Two walls hang under an air gripper's cylinder block and carry the jaw pivots between them; this is the front one. Datum: middle of the edge where the block's underside meets the wall's inner face.

- Block: M4 threads, 11 mm deep, at ±11.5 mm along and 7.5 mm out; 4 mm dowels standing 4 mm proud at ±17.75 mm, also 7.5 mm out.
- Pivots: axes at ±28.5 mm, 11.4 mm down. Each pin reaches 8 mm past the inner face and turns in a bought bush, 10 mm outside and 8 mm long.
- Load: 280 N at one pivot, in either direction.
- Nameplate, 38.5 x 19.5 mm, on the outer face: two No. 2 drive screws at ±16.6 mm, 9.9 mm down.
- Jaw flanks rub the inner face. Keep dirt out of the pivots.
- Room: 80 long, 15 thick, 22 high.
- 800 a year.

Dirt is best kept out by not drilling through. The bush seats are blind, 8.5 mm deep in a 12.7 mm wall, which leaves 4.2 mm closed behind them. The half millimetre beyond the bush's length is a lead-in at the mouth.

The wall is 73 mm long and 19.8 mm high. That leaves 3 mm of metal beyond each seat at the ends and 3.4 mm below, ample for 280 N. It is milled from 6061-T6 flat bar and hard anodised, since the steel jaws rub on it.

M4 x 25 screws come from below. Their heads sink into 7.5 mm recesses, and with 15.5 mm under the head, 9.5 mm of thread reaches into the block. The dowel holes are 0.02 mm over size, so the wall slides on and still locates. They and the bush seats are plugged during anodising, since even a 0.025 mm hard coat, half of it growing outward, would close them by 0.025 mm. Two 2.15 mm pilots, 5.5 mm deep, take the nameplate's drive screws.

The part in build123d (millimetres):

```python
"""Front wall."""

from math import cos, radians, sin, tan
from build123d import *

DRILL_POINT = 140
REAM_STOCK, REAM_RUNOUT = 0.2, 0.8  # on the diameter; drilled beyond the reamer
EDGE_BREAK, LEAD_IN = 0.3, 0.5
DOWEL_D, DOWEL_DEPTH, DOWEL_MOUTH = 4, 6, 4.4  # for ISO 8734 dowels; the holes are reamed to DOWEL_SLIP_D
WALL_L, WALL_T, WALL_H, WALL_CORNER_R = 73, 12.7, 19.8, 1
SCREW_PITCH = 23
SCREW_INSET = 7.5
SCREW_GRIP = 15.5
SCREW_HOLE_D, SCREW_HEAD_D = 4.5, 7.5  # for ISO 4762 M4
WALL_DOWEL_PITCH = 35.5
DOWEL_SLIP_D = DOWEL_D + 0.02
PIVOT_X, PIVOT_DROP = 28.5, 11.4  # from the wall's middle; under the block
BUSH_D = 10
BUSH_L = 8
BUSH_SEAT_DEPTH = BUSH_L + LEAD_IN
JAW_H = 29
CLOSED_ANGLE = 5
JAW_OUT = 22.5
JAW_BACK = 8
JAW_FACE = JAW_H - JAW_BACK  # from the pivot to the finger face
JAW_ALONG = Vector(cos(radians(CLOSED_ANGLE)), 0, -sin(radians(CLOSED_ANGLE)))
JAW_DOWN = Vector(JAW_ALONG.Z, 0, -JAW_ALONG.X)
PIVOT_Z = -(JAW_ALONG * JAW_OUT + JAW_DOWN * JAW_FACE).Z  # the closed jaws' outer edges are lowest
SHOULDER = PIVOT_Z + PIVOT_DROP  # where the block meets the walls
PLATE_Z = SHOULDER - WALL_H / 2
TACK_PITCH = 33.2
TACK_PILOT_D = 2.15
TACK_PILOT_DEPTH = 5.5
DOWN = (Align.CENTER, Align.CENTER, Align.MAX)


def point_length(d):
    """Length of a drill's point."""
    return d / 2 / tan(radians(DRILL_POINT / 2))


def flat_hole(d, depth):
    Cylinder(d / 2, depth, align=DOWN, mode=Mode.SUBTRACT)


def countersink(d):
    Cone(0, d / 2, d / 2, align=DOWN, mode=Mode.SUBTRACT)


def drilled_hole(d, depth):
    flat_hole(d, depth)
    with Locations((0, 0, -depth)):
        Cone(0, d / 2, point_length(d), align=DOWN, mode=Mode.SUBTRACT)


def dowel_hole(d=DOWEL_D):
    drilled_hole(DOWEL_D - REAM_STOCK, DOWEL_DEPTH + REAM_RUNOUT)
    flat_hole(d, DOWEL_DEPTH)
    countersink(DOWEL_MOUTH)


def wall_outline():
    with BuildSketch() as outline:
        RectangleRounded(WALL_L, WALL_T, WALL_CORNER_R, align=(Align.CENTER, Align.MAX))
    return outline.sketch


def plain_wall():
    """What both walls share. Origin: the middle of the edge between block and channel."""
    with BuildPart() as wall:
        extrude(wall_outline(), -WALL_H)
        chamfer(wall.edges().filter_by(Plane.XY), EDGE_BREAK)
        with Locations(Location((0, 0, -PIVOT_DROP), (-90, 0, 0))), GridLocations(2 * PIVOT_X, 0, 2, 1):
            flat_hole(BUSH_D, BUSH_SEAT_DEPTH)
            countersink(BUSH_D + 2 * LEAD_IN)
        with Locations((0, -SCREW_INSET)):
            with GridLocations(SCREW_PITCH, 0, 2, 1):
                flat_hole(SCREW_HOLE_D, WALL_H)
                countersink(SCREW_HOLE_D + 2 * EDGE_BREAK)
                with Locations((0, 0, -SCREW_GRIP)):
                    flat_hole(SCREW_HEAD_D, WALL_H)
            with GridLocations(WALL_DOWEL_PITCH, 0, 2, 1):
                dowel_hole(DOWEL_SLIP_D)
    return wall.part


with BuildPart() as wall:
    add(plain_wall())
    with Locations(Location((0, -WALL_T, PLATE_Z - SHOULDER), (90, 0, 0))), GridLocations(TACK_PITCH, 0, 2, 1):
        drilled_hole(TACK_PILOT_D, TACK_PILOT_DEPTH)

result = wall.part
```
